Design one double gear for the middle of a small three-stage wheel drive. The same piece is used twice in each of two drives, so 200,000 are needed a year.

- It turns freely on a fixed 2 mm steel pin, without grease service.
- Shafts are 17.4 mm apart; module 0.6, pressure angle 20°.
- It is driven by a 12-tooth pinion with a profile shift of +0.3, and drives a 46-tooth wheel with -0.3. Each stage must reduce by 46:12.
- Between its thrust faces there is 8.2 mm; it needs some end play.
- The driving pinion covers the first 3.4 mm of its length. The driven wheel covers at least 3.4 mm of the rest, and 3.7 mm in the hardest place.
- Hardest place: the driven wheel carries 0.12 N m rated and 0.4 N m at peak.
- Fastest place: 1,300 rpm.

To reduce by 46:12 in both meshes, the gear needs a 46-tooth wheel and a 12-tooth pinion. Twelve teeth would be undercut at 20°, as (17 - 12) / 17 = 0.29. A shift of +0.3 cures that, and -0.3 on the wheel keeps the shafts at 17.4 mm.

Peak torque puts 0.4 / 0.0138 = 29 N on the pinion's teeth. Over 3.7 mm, with a form factor of 0.3, that is 44 MPa, and 13 MPa rated. Acetal bears this and runs dry on steel, and moulding makes wheel and pinion in one shot.

The wheel is 3.4 mm wide and the pinion 4.4 mm, together 7.8 mm, which leaves 0.4 mm of end play. The wheel's web is sunk to 1.9 mm, about as thick as its rim, so that it shrinks evenly. The gate sits on that sunk web, off the hub's thrust face. The bore is 2.12 mm.

The model, in FreeCAD:

```python
"""Cluster gear."""

import math
import FreeCAD as App
import Part
from FreeCAD import Vector

LEAD_IN = 0.3
PIN_D = 2
MODULE, PINION_TEETH, WHEEL_TEETH, SHIFT, BACKLASH = 0.6, 12, 46, 0.3, 0.1
GEAR_W, PINION_W, GEAR_WEB, GEAR_HUB_R = 3.4, 4.4, 1.9, 3.6


def turned(profile):
    """A profile (r, z) revolved about z."""
    points = [Vector(r, 0, z) for r, z in profile]
    face = Part.Face(Part.makePolygon(points + points[:1]))
    return face.revolve(Vector(0, 0, 0), Vector(0, 0, 1), 360)


def seat(d, span):
    """A bore with a lead-in at span[0]."""
    mouth, end = span
    depth = LEAD_IN + 0.2
    r = d / 2 + LEAD_IN
    bore = Part.makeCylinder(d / 2, end - mouth, Vector(0, 0, mouth))
    lead_in = Part.makeCone(r, r - depth * math.tan(math.radians(40)), depth, Vector(0, 0, mouth))
    return bore.fuse(lead_in)


def teeth(count, shift=0.0, turn=0.0):
    """An involute spur gear of 20 degrees pressure angle; turn is in pitches."""
    alpha, pitch = math.radians(20), MODULE * count / 2
    base, tip, root = pitch * math.cos(alpha), pitch + MODULE * (1 + shift), pitch - MODULE * (1.25 - shift)
    start = max(base, root)
    middle = (2 * start + tip) / 3

    def flank(k, side, r):
        roll = math.acos(min(base / r, 1))
        half = (math.pi / 2 + 2 * shift * math.tan(alpha)) / count - BACKLASH / (4 * pitch) + math.tan(alpha) - alpha - math.tan(roll) + roll
        angle = 2 * math.pi * (k + turn) / count + side * half
        return Vector(r * math.cos(angle), r * math.sin(angle), 0)

    edges = []
    for k in range(count):
        if base > root:
            edges.append(Part.makeLine(flank(k, -1, root), flank(k, -1, base)))
        edges.append(Part.Arc(*[flank(k, -1, r) for r in (start, middle, tip)]).toShape())
        edges.append(Part.makeLine(flank(k, -1, tip), flank(k, 1, tip)))
        edges.append(Part.Arc(*[flank(k, 1, r) for r in (tip, middle, start)]).toShape())
        if base > root:
            edges.append(Part.makeLine(flank(k, 1, base), flank(k, 1, root)))
        edges.append(Part.makeLine(flank(k, 1, root), flank(k + 1, -1, root)))
    return Part.Face(Part.Wire(edges))


def gear_wheel(width):
    """A 46-tooth wheel with its web cored from below."""
    wheel = teeth(WHEEL_TEETH, -SHIFT).extrude(Vector(0, 0, width))
    core = turned([(GEAR_HUB_R, 0), (11, 0), (10.8, width - GEAR_WEB), (GEAR_HUB_R + 0.2, width - GEAR_WEB)])
    return wheel.cut(core)


count = PINION_TEETH
shift = SHIFT

pinion = teeth(count, shift, 0.5).extrude(Vector(0, 0, PINION_W))
pinion.translate(Vector(0, 0, GEAR_W))

gear = gear_wheel(GEAR_W).fuse(pinion).removeSplitter()
gear = gear.cut(seat(PIN_D + 0.12, (0, GEAR_W + PINION_W)))

result = gear.removeSplitter()
Part.show(result)
```
